- Visible front of a nursery drawer, and the only thing a parent pulls on. Nothing may stick out of it.
- Datum: the centre of its bay, 784 mm wide between posts. Bays repeat every 227 mm upward, each with the same front.
- Behind it: a flat pine box front, 16 mm thick. Its upper and lower 35 mm are cut back by 4 mm. The front must be adjustable on it at assembly. For this the box front has four 6.5 mm holes, 288 mm to either side of the datum and 48 mm above and below it, for 4 x 32 mm washer-head screws.
- The chest's top lies directly above the highest bay.
- The posts' front faces stand 24 mm ahead of the box front, and this piece may not pass them.
- Load: a 50 N pull by one hand, about 80 mm wide.
- Fingertips are about 16 mm thick.
- Bedroom air; wood moisture varies by about four points.
- Warm wood look; 4,500 a year.

Fingers need a way in and something to hook behind. I waist the upper and lower edges by 20 mm, so even under the chest's top there is 22 mm at the middle. Behind each edge a rebate 15 mm high and 14 mm deep leaves an 8 mm lip. With the box front's 4 mm there is 18 mm for a fingertip.

The pull bends the lip across the grain: 50 x 15 / (80 x 8² / 6) = 0.9 N/mm², which pine can bear.

It is edge-glued pine, 778 x 223 x 22 mm, stained and varnished. The rebate is open at the back, so plain cutters working from both faces do everything. Pine moves about 0.25% per point of moisture, or 2.2 mm over this height, so I leave 4 mm between fronts and 3 mm at each post.

Four blind pilots, 17 mm deep, take screws from inside the drawer. The face's edges are rounded by 3 mm.

CAD program (CadQuery, mm):

```python
"""Drawer front, drawn lying on its back: x = y = 0 is the bay's centre, y points up, and z = 0 is the back face, against the box front."""

import cadquery as cq

TOP_W = 900
PROUD = 3
POST_W = 55
PITCH = 227
EASE, ROUND = 2, 3  # edge radii
WAIST = 20
SIDE_GAP = 3
FRONT_GAP = 4
FRONT_T, GRIP_W, GRIP_D = 22, 15, 14  # with a finger rebate behind the curved edges
WALL = 16
PILOT = 2.8
MEDIUM = 32
FRONT_SCREWS = [(x, y) for x in (-288, 288) for y in (-48, 48)]
HALF_W = TOP_W / 2 - PROUD
OPEN_W = 2 * (HALF_W - POST_W)
FRONT_W, FRONT_H = OPEN_W - 2 * SIDE_GAP, PITCH - FRONT_GAP


def front_outline(height, z=0):
    return (
        cq.Workplane("XY", origin=(0, 0, z))
        .moveTo(-FRONT_W / 2, -height / 2)
        .threePointArc((0, WAIST - height / 2), (FRONT_W / 2, -height / 2))
        .lineTo(FRONT_W / 2, height / 2)
        .threePointArc((0, height / 2 - WAIST), (-FRONT_W / 2, height / 2))
        .close()
    )


front = front_outline(FRONT_H, GRIP_D).extrude(FRONT_T - GRIP_D)
front = front.faces("<Z").edges("%CIRCLE").fillet(EASE)
front = front.union(front_outline(FRONT_H - 2 * GRIP_W).extrude(GRIP_D))

# the two arcs where the back meets the rebate
waist_y = FRONT_H / 2 - WAIST
roots = cq.selectors.BoxSelector((-1, -waist_y, GRIP_D - 0.1), (1, waist_y, GRIP_D + 0.1))
front = front.edges(roots).fillet(ROUND)
front = front.faces(">Z").edges().fillet(ROUND)

pilots = (
    cq.Workplane("XY")
    .pushPoints(FRONT_SCREWS)
    .circle(PILOT / 2)
    .extrude(MEDIUM - WALL + 1)
)

result = front.cut(pilots)
```
